This piece joins the two side plates of a track frame and hangs the frame on the vehicle. Positions are x forward from the vehicle's middle and z above ground, in mm.

1. The side plates stand 120 apart inside. Their upper edges run through (-500, 253), (-310, 205), (248, 205) and (420, 238), and can be welded.
2. Two cross beams, 40 wide with their tops at z = 200, lie at x = -142 and x = 2. Each has two M12 threads, 36 apart across the frame.
3. A sprocket 15 wide turns at (-542, 190) with a tip radius of 97. An idler 20 wide, radius 85, turns at (455, 190) and may move back 30.
4. The belt's guide horns pass above at z = 255.
5. Load: half of a 400 kg vehicle at 3 g, 6 kN.
6. Outdoors, in mud. 40 a year.

A sheet that follows the plates' upper edges ties them together over most of their length and gives the beams a flat seat. I make it from 5 mm S235, laser cut and bent twice. That thickness fills the step from the beams' tops at 200 to the plates' edges at 205, so the joint is flush and easy to weld.

The middle stays flat, with four 13 mm holes for the M12 bolts. At 6 kN each bolt carries 1.5 kN. The ends slope up at 14 degrees behind and 11 in front. The rear end stops at x = -470, where its top is at 245, about 10 mm under the horns.

Both ends are slotted 64 wide. The end of the rear slot leaves 21 mm to the sprocket's tips, that of the front one 12 mm to the idler when it is fully back.

CAD program (FreeCAD, mm):

```python
"""Frame top, drawn on its side: x is forward from the vehicle's middle, y is the height above ground (the brief's z), and z runs across from the frame's middle."""

import math
import FreeCAD as App
import Part
from FreeCAD import Vector

BOGIE_X = -70
FRAME_INSIDE = 120
PLATE_TOP = 205
TOP_EDGE = [(-500, 253), (-310, PLATE_TOP), (248, PLATE_TOP), (420, 238)]
TOP_T, TOP_GAP_W, TOP_GAP_X = 5, 64, (-430, 330)
BEAM_BOLT_OFF = 18
BEAM_XS = (BOGIE_X - 72, BOGIE_X + 72)
CLEAR = {3: 3.4, 4: 4.5, 5: 5.5, 6: 6.6, 8: 9, 10: 11, 12: 13}
Y, Z = Vector(0, 1, 0), Vector(0, 0, 1)
SIDES = (-1, 1)


def clear(spot, along, size, depth):
    return Part.makeCylinder(CLEAR[size] / 2, depth, spot, along)


def folded(path, t, width):
    """A bent sheet, its width centred on z = 0: one face follows path, the metal lies t to its left, the inside radius is t."""
    path = [Vector(x, y, 0) for x, y in path]
    left = [Z.cross((b - a).normalize()) for a, b in zip(path, path[1:])]
    other = [p + (m + n) * (t / (1 + m.dot(n))) for p, m, n in zip(path, left[:1] + left, left + left[-1:])]
    section = Part.Face(Part.makePolygon(path + other[::-1] + path[:1]))
    section.translate(Z * (-width / 2))
    sheet = section.extrude(Z * width)
    for k in range(1, len(path) - 1):
        inside, outside = (other[k], path[k]) if left[k - 1].cross(left[k]).z > 0 else (path[k], other[k])
        for corner, radius in ((outside, 2 * t), (inside, t)):
            edges = [e for e in sheet.Edges if e.CenterOfMass.distanceToPoint(corner) < 0.01]
            sheet = sheet.makeFillet(radius, edges)
    return sheet


top = folded([(-470, 245.4), *TOP_EDGE[1:]][::-1], TOP_T, FRAME_INSIDE)

for x, way in zip(TOP_GAP_X, SIDES):  # room for sprocket and idler
    (x1, z1), (x2, z2) = TOP_EDGE[:2] if way < 0 else TOP_EDGE[2:]
    slope = (z2 - z1) / (x2 - x1)
    gap = Part.makeBox(200, 40, TOP_GAP_W, Vector(-200 if way < 0 else 0, -20, -TOP_GAP_W / 2))
    gap.rotate(Vector(0, 0, 0), Z, math.degrees(math.atan(slope)))
    gap.translate(Vector(x, z1 + slope * (x - x1), 0))
    top = top.cut(gap)

top = top.cut([clear(Vector(x, PLATE_TOP, side * BEAM_BOLT_OFF), -Y, 12, TOP_T) for x in BEAM_XS for side in SIDES])

result = top
Part.show(result)
```
